An ion pump's 7 kV feedthrough needs a port on the side of the inlet neck. Please design that port; we make 500 a year.

Distances are from the neck's vertical axis, along the port's horizontal one. The stainless neck is 114 mm outside and 108 mm inside, with a 19.1 mm hole for the port. The sealing face lies 82 mm out and must take a CF16 flange: 34 mm across, six M4 screws on a 27 mm circle, copper ring 21.25 mm outside and 2 mm thick. The feedthrough's flange is 7.5 mm thick and its screws are 20 mm long.

A live cap 9 mm across sits on the port's axis and must stay 3 mm from earthed metal. The magnet yokes' tops run 20 mm below that axis.

The port sees ultra-high vacuum inside, air outside and bakes at 450 °C. No trapped gap may face the vacuum.

Flange and tube are turned in one piece from 304L, which saves a vacuum weld between them and suits the stainless neck.

The bore is 16 mm, so the 9 mm live cap clears it by 3.5 mm. The tube is 19 mm outside, which leaves a 1.5 mm wall.

The tube flares to a 21.5 mm shoulder, 25 mm behind the sealing face. This stops on the neck and puts the face 82 mm out without a gauge. Beyond it, the tube runs on to 53 mm from the neck's axis. The neck's bore is curved and falls back to 53.2 mm at the tube's sides, so the whole rim comes through and can be welded from inside.

The six holes are tapped M4 through the 7.5 mm flange. The screws go in from outside, and no nuts have to be held between flange and neck. The knife tip is 0.65 mm below the face and bites 0.35 mm into the copper. The 34 mm rim passes 3 mm above the yokes.

The part in build123d (millimetres):

```python
"""Side stub. Its sealing face is at z = 0, and z runs inward: the neck's axis lies at z = 82."""

from math import radians, tan
from types import SimpleNamespace
from build123d import *

PORT_X = 82
EDGE = 0.4  # chamfer on turned rims
M3, M4, M6, M8 = (SimpleNamespace(d=d, pitch=pitch) for d, pitch in [(3, 0.5), (4, 0.7), (6, 1), (8, 1.25)])
CF16 = SimpleNamespace(d=34, t=7.5, bore=16, holes=6, hole=4.4, circle=27, recess=21.4, knife=18.3, gasket=(16.2, 21.25))
KNIFE_DEPTH, KNIFE_FLOOR, KNIFE_FLANK, KNIFE_SLOPE = 0.65, 1.2, 0.3, tan(radians(20))
KNIFE_LAND = 0.65  # the knife's flank ends in a flat as wide as the tool, sunk clear of the gasket
NECK_D = 114
STUB_D, STUB_L, BLEND_D, BLEND_L = 19, 29, 21.5, 3
STUB_SEAT = PORT_X - NECK_D / 2  # the stub's flared foot stops on the neck
STUB_TUBE = [(STUB_D / 2, CF16.t), (STUB_D / 2, STUB_SEAT - BLEND_L), (BLEND_D / 2, STUB_SEAT - EDGE), (BLEND_D / 2, STUB_SEAT), (STUB_D / 2, STUB_SEAT), (STUB_D / 2, STUB_L)]


def turned(profile):
    """The solid that a closed profile of (radius, z) sweeps about z."""
    with BuildPart() as piece:
        with BuildSketch(Plane.XZ):
            Polygon(*profile, align=None)
        revolve(axis=Axis.Z)
    return piece.part


def knife_edge(cf):
    """Floor, tip, flank, land and mouth of a CF recess; the flange lies above z = 0."""
    tip, wall = cf.knife / 2, cf.recess / 2
    root = KNIFE_DEPTH + (wall - KNIFE_LAND - tip) * KNIFE_SLOPE
    land = [(wall, root)] if root > KNIFE_FLOOR else [(wall - KNIFE_LAND, KNIFE_FLOOR), (wall, KNIFE_FLOOR)]
    return [(tip - KNIFE_FLANK, KNIFE_FLOOR), (tip, KNIFE_DEPTH), (wall - KNIFE_LAND, root), *land, (wall, 0)]


def flange_rim(cf):
    return [(cf.d / 2 - EDGE, 0), (cf.d / 2, EDGE), (cf.d / 2, cf.t - EDGE), (cf.d / 2 - EDGE, cf.t)]


def bolt_circle(cf):
    """The holes straddle the y axis."""
    return PolarLocations(cf.circle / 2, cf.holes, 90 + 180 / cf.holes)


with BuildPart() as stub:
    add(turned(knife_edge(CF16) + flange_rim(CF16) + STUB_TUBE + [(CF16.bore / 2, STUB_L), (CF16.bore / 2, KNIFE_FLOOR)]))
    with bolt_circle(CF16):
        Hole(M4.d / 2)

result = stub.part
```
